The upper of two rods that push a striking stylus in and out of a marking head. It also brings the stylus its air, at up to 5 bar. Distances are from its front end.

- Front: sits 9 mm deep in a 10.02 mm bore, against an O-ring 8 mm across. An M4 cone-point screw acts 4.5 mm from the bore's floor and should draw the rod home.
- Rear: ends flush with a 14 mm thick yoke, at 199 mm, held by a cone-point screw at 194.3 mm.
- A fitting with a 4 mm long M5 thread feeds the rear end.
- A brass liner, 3.8 mm outside, is glued in from the front over 187 mm.
- Two 10 mm ball bushings guide the rod.
- At full reach 76 mm is free in front of them, with 20 N across the rod and about 55 N along it, 80 times a second.
- 150 a year.

Ball bushings ask for hard, ground steel, and the air asks for a bore. Hollow 10 mm shafting with a 4 mm hole gives both, and takes the liner with 0.2 mm for glue. Held square at both ends of its free length, it bends about 0.008 mm under 20 N.

The rod is cut to 199 mm. Its rear end is tapped M5, 8 mm deep in the soft core, which stays clear of the liner.

A set screw on a hard round surface would slip under the blows, so a 90 degree groove, 1 mm deep, goes round the rod 4.7 mm from each end. In front that is 0.2 mm further from the end than the screw, so the cone bears on one flank and pulls the rod against its seal. At the rear groove 1.5 mm of wall remains over the thread.

The 0.8 mm end chamfers leave a flat 8.4 mm across, enough to cover the O-ring.

CAD program (build123d, mm):

```python
"""Air rod. The upper rod: a hollow shaft with an M5 port at its rear end."""

from dataclasses import dataclass, replace
from build123d import *

Z = Vector(0, 0, 1)
ON_BASE = (Align.CENTER, Align.CENTER, Align.MIN)
ROD_D = 10
ROD_BORE = 4  # the upper rod carries the air
YOKE_X = -158
YOKE_T = 14
STYLUS_X = -357
BLOCK_BACK = 16
BLOCK_SET_X = 11.5
ROD_SEAT = 9
ROD_FRONT = STYLUS_X + BLOCK_BACK - ROD_SEAT
ROD_L = YOKE_X + YOKE_T / 2 - ROD_FRONT
NOTCH_W = 2.4
NOTCH_ROOT = 0.4
NOTCH_DRAW = 0.2  # the block's screws bear on one flank, and draw the rods home
NOTCH_AT = STYLUS_X + BLOCK_SET_X + NOTCH_DRAW - ROD_FRONT
PITCH = {3: 0.5, 4: 0.7, 5: 0.8, 6: 1, 8: 1.25}
TAP_DRILL = {3: 2.5, 4: 3.3, 5: 4.2, 6: 5, 8: 6.8}
LEAD_IN = 0.4


@dataclass(frozen=True)
class Bore:
    """A hole that starts at a face and runs into the piece."""

    at: Vector
    way: Vector
    d: float
    depth: float
    kind: str = "drill"  # drill, tap, fit (reamed or bored) or recess (milled)
    through: bool = True
    counterbore: tuple = ()  # diameter, depth
    countersink: float = 0

    @property
    def reamed(self):
        """Small fits are reamed, larger ones bored."""
        return self.kind == "fit" and self.d < (12 if self.through else 8)

    @property
    def turned_round(self):
        """The same hole, entered from its other end."""
        return replace(self, at=self.at + self.way * self.depth, way=-self.way)

    @property
    def drilled(self):
        """Depth of the core hole under a blind thread."""
        return self.depth + 2 * PITCH[self.d] if self.kind == "tap" else self.depth

    def seat(self, origin, lift=0):
        """The place of a screw in this hole, with its head on the face or in the counterbore."""
        down = self.counterbore[1] if self.counterbore else 0
        return facing(origin + self.at + self.way * (down - lift), -self.way)


def facing(at, z_dir, x_dir=None):
    return Location(Plane(origin=at, x_dir=x_dir, z_dir=z_dir))


def tapped(at, way, size, depth, through=False, **more):
    return Bore(Vector(at), way, size, depth, "tap", through, **more)


def cut_holes(*groups):
    """Cuts holes, with their counterbores, countersinks and lead-ins, into the part being built."""
    for hole in (hole for group in groups for hole in group):
        with Locations(facing(hole.at, hole.way)):
            Cylinder(hole.d / 2, hole.depth, align=ON_BASE, mode=Mode.SUBTRACT)
            if hole.kind == "tap" and not hole.through:
                Cylinder(TAP_DRILL[hole.d] / 2, hole.drilled, align=ON_BASE, mode=Mode.SUBTRACT)
            if hole.counterbore:
                Cylinder(hole.counterbore[0] / 2, hole.counterbore[1], align=ON_BASE, mode=Mode.SUBTRACT)
            if mouth := hole.countersink or (hole.d + 2 * LEAD_IN) * (hole.kind == "fit"):
                Cone(mouth / 2, hole.d / 2, (mouth - hole.d) / 2, align=ON_BASE, mode=Mode.SUBTRACT)


def outline(points):
    """A sketch from its corners, in either order."""
    area = sum(a[0] * b[1] - b[0] * a[1] for a, b in zip(points, [*points[1:], points[0]]))
    with BuildSketch() as sketch:
        Polygon(*(points if area > 0 else points[::-1]), align=None)
    return sketch.sketch


def turned(points, mode=Mode.ADD):
    """Revolves an outline of (radius, z) about z, in the part being built."""
    revolve(Plane.XZ * outline(points), Axis.Z, mode=mode)


SHAFT_CHAMFER = 0.8


def notch(z):
    """The outline of a set screw's groove."""
    root = (ROD_D - NOTCH_W + NOTCH_ROOT) / 2
    return [(ROD_D / 2, z - NOTCH_W / 2), (root, z - NOTCH_ROOT / 2), (root, z + NOTCH_ROOT / 2), (ROD_D / 2, z + NOTCH_W / 2)]


def make_lower_rod():
    with BuildPart() as part:
        Cylinder(ROD_D / 2, ROD_L, align=ON_BASE)
        chamfer(part.edges().filter_by(GeomType.CIRCLE), SHAFT_CHAMFER)
        for z in (NOTCH_AT, ROD_L - NOTCH_AT):
            turned(notch(z), Mode.SUBTRACT)
    return part.part


ROD_PORT = tapped((0, 0, ROD_L), -Z, 5, 8)

with BuildPart() as part:
    add(make_lower_rod())
    Hole(ROD_BORE / 2)
    cut_holes([ROD_PORT])

result = part.part
```
